A two-wheeled robot drags a rounded tail with a ball under it. Design the tail's upper half; 6,000 a year.

Datum: centre of the tail's joint face, y rearward, z up. The lower half meets it at z = 0. Its outline has half-width 34.8 at y = 0, 37.3 at 25, 33.3 at 45 and 23.2 at 65, closing at 87.5. Tubes on the lower half stand up to z = 8 at (±26, 21) and (0, 71), each with a recess 6 across and 1 deep in its end. A 2.9 x 9.5 screw comes up through each, its head seated at z = 5.

The ball's socket has a hollow strut, 15 outside and 12 inside, whose end lies at z = 0, y = 41. It has no other support from above. A child leans on the tail with 100 N.

The joint face is a round connector, 65 across and 12 deep, rebated 1.8 deep to radius 30.6 between four 21-wide lands. Each land has a prong and, anticlockwise of it as seen from the front, a notch 6.8 wide and 10.3 deep that runs out through the rim and on through the tail's wall. Both halves enclose it, and it is pulled with 27 N.

The lean has to reach the ball without bending the shell. A round post under the roof, 14.6 outside and 12.4 inside at the seam, lands squarely on the socket's strut. Its ring is about 47 mm², so 100 N gives 2.1 MPa. The roof above it keeps the shell's 1.8 mm, but 1.5 where the sunk field on the crown overlaps the post's forward edge; how it takes a lean beside the post is to be tested.

The half is moulded in ABS and parts at the seam. The outside is a smooth crown that pulls upward; the core pulls down through the open seam.

Three screw bosses end at z = 7, inside the recesses of the lower half's tubes, and so locate the halves sideways. The screws reach z = 14.5, which puts 7.5 of each in its boss, about 5 of it full thread behind the point. The two forward pilots run up to z = 23; the one near the tip stops at 16.5, because the roof is lower there.

At the mouth a lip 1.6 thick at its root and 1.4 at its edge lies in the connector's rebates and holds it against the 27 N pull. A ledge 2.6 thick behind it stops it from being pushed in. A round field, 24 across, is sunk 0.3 into the crown.

The part in CadQuery (millimetres):

```python
"""Castor top."""

import math
import cadquery as cq

WAIST_R = 39.5
MOUTH_R = 34.8  # at a connector face
WALL = 2
EDGE = 0.9
PLAY = 0.1  # a side, where two mouldings meet
DISH = 3  # ring faces that lie along a shell's pull are shallow cones
SHELL_BOSS_D = 6
PLATE_R = 32.5
PLATE_DEPTH = 12
PLATE_WALL = 1.7
KEY_W = 6.6
NOTCH_DEPTH = PLATE_DEPTH - PLATE_WALL
LAND_W, REBATE_R, REBATE_DEPTH = 21, 30.6, 1.8
LIP_T = REBATE_DEPTH - PLAY
LEDGE_R = 30.5
ST29_PILOT = 2.3
SPIGOT_H = 1
TAIL = [(0, MOUTH_R), (12, 36.6), (25, 37.3), (35, 36.4), (45, 33.3), (55, 28.7), (65, 23.2), (75, 17), (82, 11)]  # (distance, radius)
TAIL_L = 87.5
FOOT_AT = 41
BADGE_AT, BADGE_D, BADGE_DEPTH = 25.5, 24, 0.3  # a sunk field on the crown
STRUT_D = 13.5
POST_T = 1.1
CASTOR_WALL = 1.8
CASTOR_JOINT = 8
CASTOR_LEDGE_T = 2.6
CASTOR_SCREWS, CASTOR_PILOTS = [(-26, 21), (26, 21), (0, 71)], (23, 23, 16.5)


def slope(degrees):
    return math.tan(math.radians(degrees))


def turned(points):
    """A body of revolution about z, from its (radius, height) corners."""
    return cq.Workplane("XZ").polyline(points).close().revolve(360, (0, 0, 0), (0, 1, 0))


def post(d, start, end, draft):
    """A round boss along z, d across at its start and widening toward its end."""
    return turned([(0, start), (d / 2, start), (d / 2 + abs(end - start) * slope(draft), end), (0, end)])


def deep_pilot(mouth, floor):
    """A drafted pilot hole for a 2.9 screw."""
    return post(ST29_PILOT + 0.05, mouth, floor, -0.6)


def dished(radius, height, way):
    """The corner, 5 further in, of a ring face that leans by DISH."""
    return radius - 5, height + way * 5 * slope(DISH)


def arcs(inner, outer, land, base, height):
    """The four arcs of a ring that lie between the lands at the prongs."""
    ring = (
        cq.Sketch()
        .circle(outer)
        .circle(inner, mode="s")
        .rect(land, 3 * outer, mode="s")
        .rect(3 * outer, land, mode="s")
    )
    return cq.Workplane("XY", origin=(0, 0, base)).placeSketch(ring).extrude(height)


def mouth_opening():
    """The opening for a connector plate in a shell; the lip that is left lies in the plate's rebates."""
    opening = cq.Workplane("XY", origin=(0, 0, 0.5)).circle(PLATE_R + 0.25).extrude(-3)
    return opening.cut(arcs(REBATE_R + 0.3, MOUTH_R, LAND_W + 0.4, 1, -4))


def mouth_ledge(thickness):
    """The ledge under a connector plate's back"""
    level = lambda r: (r - PLATE_R - 0.5) * slope(DISH) - PLATE_DEPTH - PLAY
    inner, outer = level(LEDGE_R), level(MOUTH_R + 0.7)
    return turned([(LEDGE_R, inner), (MOUTH_R + 0.7, outer), (MOUTH_R + 0.7, inner - thickness - 0.4), (LEDGE_R, inner - thickness)])


def mouth_notches(count=4):
    """The connector's notches run on through the shell's wall."""
    notch = (
        cq.Workplane("XY")
        .center(MOUTH_R, KEY_W / 2 - 0.1)
        .rect(6, KEY_W + 0.9)
        .extrude(-NOTCH_DEPTH - 0.1, taper=2)
    )
    cuts = cq.Workplane("XY")
    for i in range(count):
        cuts = cuts.add(notch.rotate((0, 0, 0), (0, 0, 1), i * 360 / count))
    return cuts.combine()


def castor_solid(inset=0):
    """The tail, or the room inside it."""
    rows = [*TAIL, (TAIL_L, 0)]
    ways = [cq.Vector(b[1] - a[1], b[0] - a[0], 0).normalized() for a, b in zip([rows[0], *rows[:-2]], rows[1:])] + [cq.Vector(-1, 0, 0)]
    points = [(r - inset * way.y, s + inset * way.x) for (s, r), way in zip(rows, ways)]
    if inset:
        points[0] = (MOUTH_R - inset + 0.25, LIP_T)
    dish = dished(*points[0], -1 if inset else 1)
    body = (
        cq.Workplane("XY")
        .spline(points, tangents=(ways[0], ways[-1]), scale=False)
        .lineTo(0, dish[1])
        .lineTo(*dish)
        .close()
        .revolve(360, (0, 0, 0), (0, 1, 0))
    )
    if not inset:
        body = body.edges("<Y").fillet(EDGE)
    return body


def at_mouth(body):
    """Turns a body that was drawn along z to the tail's face, which looks to -y."""
    return body.rotate((0, 0, 0), (1, 0, 0), 90)


def castor_half():
    upper = cq.Workplane("XY").box(200, 200, 100, centered=(True, True, False))
    return (
        castor_solid()
        .cut(castor_solid(CASTOR_WALL))
        .cut(at_mouth(mouth_opening()))
        .union(at_mouth(mouth_ledge(CASTOR_LEDGE_T)))
        .cut(at_mouth(mouth_notches()))
        .intersect(upper)
    )


def make_castor_top():
    # takes the ball's load
    bosses = (
        post(STRUT_D + POST_T, 0, WAIST_R, 0.5)
        .cut(post(STRUT_D - POST_T, 0, WAIST_R, -0.5))
        .translate((0, FOOT_AT, 0))
    )
    for x, y in CASTOR_SCREWS:
        # each stands in a recess of the lower half
        bosses = bosses.union(post(SHELL_BOSS_D - 0.2, CASTOR_JOINT - SPIGOT_H, WAIST_R, 0.7).translate((x, y, 0)))
    bosses = bosses.intersect(castor_solid(WALL / 2))

    badge = (
        cq.Workplane("XY", origin=(0, BADGE_AT, WAIST_R / 2))
        .circle(BADGE_D / 2)
        .extrude(WAIST_R)
        .cut(castor_solid(BADGE_DEPTH))
    )

    shell = castor_half().union(bosses).cut(badge)
    for (x, y), floor in zip(CASTOR_SCREWS, CASTOR_PILOTS):
        shell = shell.cut(deep_pilot(CASTOR_JOINT - SPIGOT_H, floor).translate((x, y, 0)))
    return shell


result = make_castor_top()
```
